The first sun gear of a nutrunner's planetary gearing is driven by the motor shaft. Measure from the shaft's front end, forward positive.

- The shaft has a socket 11.5 mm deep, with 12 internal spline teeth of module 0.6, 20°, profile shift +0.5 module, 6.8 mm across the tooth tips and 8.5 mm across the tooth roots. Retaining compound may be used.
- Three planets of 28 teeth, module 0.6, 20°, straight, run on a 12.3 mm orbit radius at +19.5 to +29.5.
- They roll in a fixed ring of 69 teeth; the stage must reduce 6.75 to 1.
- On the way it passes a 14 mm hole. The next gear starts at +31.5.
- 5.5 N m peak, both ways, at up to 12,000 rpm, in EP grease.
- 1,000 are made each year.

The ratio sets the teeth: 69/(6.75 − 1) = 12. The planets' orbit is 0.3 mm larger than standard gears would give, so the pinion takes a profile shift of 0.5 module. That also avoids the undercut that a plain 12-tooth gear would have.

The spline has the same 12 teeth, so one pass of the hob from end to end makes gear and spline in line. Only the tip differs: 8.9 mm on the gear and 8.3 mm on the rear 10.5 mm. The small step seats on the shaft's end and sets the pinion's position, while the compound keeps it there.

At peak each of three meshes carries 5.5/(3 × 0.0036) = 510 N. I use 16MnCr5, case-hardened, for a hard flank over a tough core, and grind the ends. The front end is at +30, past the planets by 0.5 mm and short of the next gear by 1.5 mm.

The part in CadQuery (millimetres):

```python
"""Motor pinion, along z with its rear end on z = 0 and its front toward +z; the shaft's front end is at z = 10.5.

Stations count from the rear face of the whole spindle, which puts the shaft's front end at 301.5.
"""

import math
import cadquery as cq

LEAD = 0.5  # lead-in of bores and spigots
ROTOR_END = 301.5
MODULE = 0.6
PRESSURE_ANGLE = 20
BACKLASH = 0.04
PINION_TEETH = 12
PINION_SHIFT = 0.5
PINION_TIP_D = 8.9
PINION_ROOT_D = MODULE * (PINION_TEETH - 2.5 + 2 * PINION_SHIFT)
PINION_AT = 291
PINION_END = 331.5
PINION_STUB_D = 8.3


def polar(radius, degrees):
    return radius * math.cos(math.radians(degrees)), radius * math.sin(math.radians(degrees))


def flank(tip_d, steps=2):
    """Radius and half angle of a tooth, from its root to its tip."""
    alpha = math.radians(PRESSURE_ANGLE)
    pitch_r = MODULE * PINION_TEETH / 2
    base_r = pitch_r * math.cos(alpha)
    thick = MODULE * (math.pi / 2 + 2 * PINION_SHIFT * math.tan(alpha)) - BACKLASH
    points = []
    for k in range(steps + 1):
        r = base_r + (tip_d / 2 - base_r) * k / steps
        roll = math.acos(min(1, base_r / r))
        points.append((r, math.degrees(thick / 2 / pitch_r + math.tan(alpha) - alpha - math.tan(roll) + roll)))
    return [(PINION_ROOT_D / 2, points[0][1])] + points


def toothed(tip_d):
    """Outline of the involute teeth, the first on +x."""
    side, step = flank(tip_d), 360 / PINION_TEETH
    root, foot = side[0]
    wheel = cq.Workplane("XY").moveTo(*polar(root, -foot))
    for k in range(PINION_TEETH):
        mid = k * step
        _, base, middle, tip = [polar(r, mid - half) for r, half in side]
        wheel = wheel.lineTo(*base).threePointArc(middle, tip)
        end, base, middle, tip = [polar(r, mid + half) for r, half in side]
        wheel = wheel.lineTo(*tip).threePointArc(middle, base).lineTo(*end)
        wheel = wheel.threePointArc(polar(root, mid + step / 2), polar(root, mid + step - foot))
    return wheel.close()


# the teeth are stubbed where they serve as a spline, and the step seats on what drives them
blank = (
    cq.Workplane("XY")
    .circle(PINION_STUB_D / 2)
    .extrude(ROTOR_END - PINION_AT)
    .faces("<Z")
    .edges()
    .chamfer(LEAD)
    .faces(">Z")
    .workplane()
    .circle(PINION_TIP_D / 2)
    .extrude(PINION_END - ROTOR_END)
    .faces(">Z")
    .edges()
    .chamfer(LEAD)
)

# the teeth run past the blank, which gives them their tips
result = blank.intersect(toothed(PINION_TIP_D + 0.1).extrude(PINION_END - PINION_AT))
```
